- Guards the left of a compartment whose copper stays live when the switch is off; arc gas and heat must still get out.
- Datum: x from the cover's left edge, y back from its face, z from its lower edge.
- Back: inner face y 398, screw holes at x 239, z 88 and 358 for 4.8 mm tapping screws.
- An insulating shield closes the compartment's front. Its front face is at y 258.5, from x 263; 4 mm rivets at x 273.5, z 58, 178, 268, 388.
- Ahead of y 380, turning parts inside reach left to x 256.
- Room in height: floor z 5.5, roof z 440.5. Their flanges at the back, y 396 to 398, reach z 23.5 and 422.5. A lever swings under the screen at z 14 to 19.
- A neutral bar crosses at y 375 to 380, z 269 to 327, and needs 12.7 mm of air. Its base fills y 365 to 375, z 146 to 345, up to x 251.
- Fitted after the turning parts and the neutral but before floor and roof, with the shield already riveted on: in from the front, 75 mm left of its place, then slid right.
- 400 a year, indoors.

A perforated wall stops fingers, save at two holes above the floor, and lets gas through. It is 1.5 mm DC01, punched on a turret press, bent twice and powder coated. All 341 slots are one size, 13 × 4.5 mm, so each is one hit of one standard punch. A finger can't enter 4.5 mm. The webs between slots are 3 mm, twice the sheet's thickness, and the slots stay clear of the bends, which would distort them.

The section is a Z. A 30 mm lip at the front carries the shield's four rivets, and a 22 mm foot turns the other way onto the back, which keeps the points of its two screws out of the live compartment.

A notch 201 mm high lets the screen pass the neutral's 199 mm base on its way in. The notch's front edge lies at y 361, 14 mm from the neutral bar, which meets the 12.7 mm asked.

The web and lip run from z 21 to z 436 ahead of y 392, which leaves 4.5 mm at the roof and 2 mm over the lever. The foot is shorter, z 28 to 418, to clear the flanges. If the whole screen were as short, it would end 22.5 mm under the roof, and fingers or a tool could pass over it into the live compartment; the gap below would be as high, and the lever fills only part of it. With the switch off, two holes stay above the floor: about 24 × 15.5 mm behind the lever, over 100 mm from the live copper, and 30 × 15.5 mm under the lip, about 90 mm from it. Both are out of reach of an 80 mm finger, though not of a tool.

CAD program (build123d, mm):

```python
"""Screen. Its x 0 and y 0 are the brief's x 253 and y 257; z is the brief's."""

from build123d import *

PZ = (0, 0, 1)
HEIGHT = 446
DEPTH = 400
COVER_T = 1.5
WALL = 2
BACK = DEPTH - WALL
MID = HEIGHT / 2
SCREEN_Y = 257
SCREEN_Z = (28, HEIGHT - 28)  # the foot, between the flanges of floor and roof
SCREEN_ENDS, SCREEN_REAR = (21, HEIGHT - 10), 392  # web and lip, from over the lever to the roof, and how far back they keep that height
SCREEN_LIP = 30
SCREEN_FOOT = 22
SCREEN_NOTCH, SCREEN_SCREW_Z, VENT, VENT_PITCH = (145, 346), (88, HEIGHT - 88), (13, 4.5), (16, 7.5)
SHIELD_RIVETS = [(20.5, MID + i * VENT_PITCH[1]) for i in (-22, -6, 6, 22)]  # on the lip, each in the place of a slot
NEUTRAL_Y = 375


def bent(t, *points, r=None):
    """Section of bent sheet about a middle line; the inner radius is t unless given."""
    points = [Vector(p) for p in points]
    lefts = [Vector(PZ).cross(b - a).normalized() for a, b in zip(points, points[1:])]
    corners = [(p, (a + b) * (t / 2 / (1 + a.dot(b))), a.cross(b).Z) for p, a, b in zip(points, lefts[:1] + lefts, lefts + lefts[-1:])]
    with BuildSketch(mode=Mode.PRIVATE) as section:
        Polygon(*[p - mitre for p, mitre, _ in corners], *[p + mitre for p, mitre, _ in corners[::-1]])
        for p, mitre, turn in corners[1:-1]:
            inward = mitre if turn > 0 else -mitre
            for corner, radius in ((p + inward, r or t), (p - inward, (r or t) + t)):
                fillet(section.vertices().sort_by_distance(corner)[0], radius)
    return section.sketch


def fold(plane, span, t, *points, r=None):
    """Adds a bent strip that runs over the span, square to the plane."""
    extrude(plane.offset(span[0]) * bent(t, *points, r=r), amount=span[1] - span[0], dir=plane.z_dir)


def block(xs, ys, zs, mode=Mode.ADD):
    with Locations((xs[0], ys[0], zs[0])):
        Box(xs[1] - xs[0], ys[1] - ys[0], zs[1] - zs[0], align=Align.MIN, mode=mode)


def holes(d, points, plane=Plane.XY, depth=None):
    with Locations(plane), Locations(*points):
        Hole(d / 2, depth)


def vents(start, end, z0, z1):
    """Middles of the staggered slots that fit on one face of the screen."""
    columns = [(i, MID + i * VENT_PITCH[1]) for i in range(-25, 26)]
    rows = range(int((end - start - VENT[0]) / VENT_PITCH[0] * 2) + 1)
    return [(start + (VENT[0] + j * VENT_PITCH[0]) / 2, z) for j in rows for i, z in columns if (i + j) % 2 and z0 < z < z1]


t, depth, sill = COVER_T, BACK - SCREEN_Y, NEUTRAL_Y - 14 - SCREEN_Y
with BuildPart() as p:
    fold(Plane.XY, SCREEN_ENDS, t, (SCREEN_LIP, t / 2), (t / 2, t / 2), (t / 2, depth - t / 2), (-SCREEN_FOOT, depth - t / 2))
    for zs in ((SCREEN_ENDS[0], SCREEN_Z[0]), (SCREEN_Z[1], SCREEN_ENDS[1])):  # clears the flanges of floor and roof
        block((-SCREEN_FOOT, t), (SCREEN_REAR - SCREEN_Y, depth), zs, Mode.SUBTRACT)
    block((-SCREEN_FOOT, t), (sill, depth), SCREEN_NOTCH, Mode.SUBTRACT)
    with BuildSketch(Plane.YZ), Locations(*vents(8, sill - 3, *SCREEN_Z)):  # plain bands at the bends
        SlotOverall(*VENT)
    extrude(amount=t, mode=Mode.SUBTRACT)
    with BuildSketch(Plane.XZ), Locations(*[at for at in vents(6, SCREEN_LIP - 3, *SCREEN_Z) if at not in SHIELD_RIVETS]):
        SlotOverall(*VENT)
    extrude(amount=-t, mode=Mode.SUBTRACT)
    with BuildSketch(Plane.XZ.offset(-depth)), Locations(*vents(3 - SCREEN_FOOT, -6, *SCREEN_Z)):
        SlotOverall(*VENT)
    extrude(amount=t, mode=Mode.SUBTRACT)
    holes(3.8, [(-14, z) for z in SCREEN_SCREW_Z], Plane.XZ)
    holes(4.2, SHIELD_RIVETS, Plane.XZ)

result = p.part
```
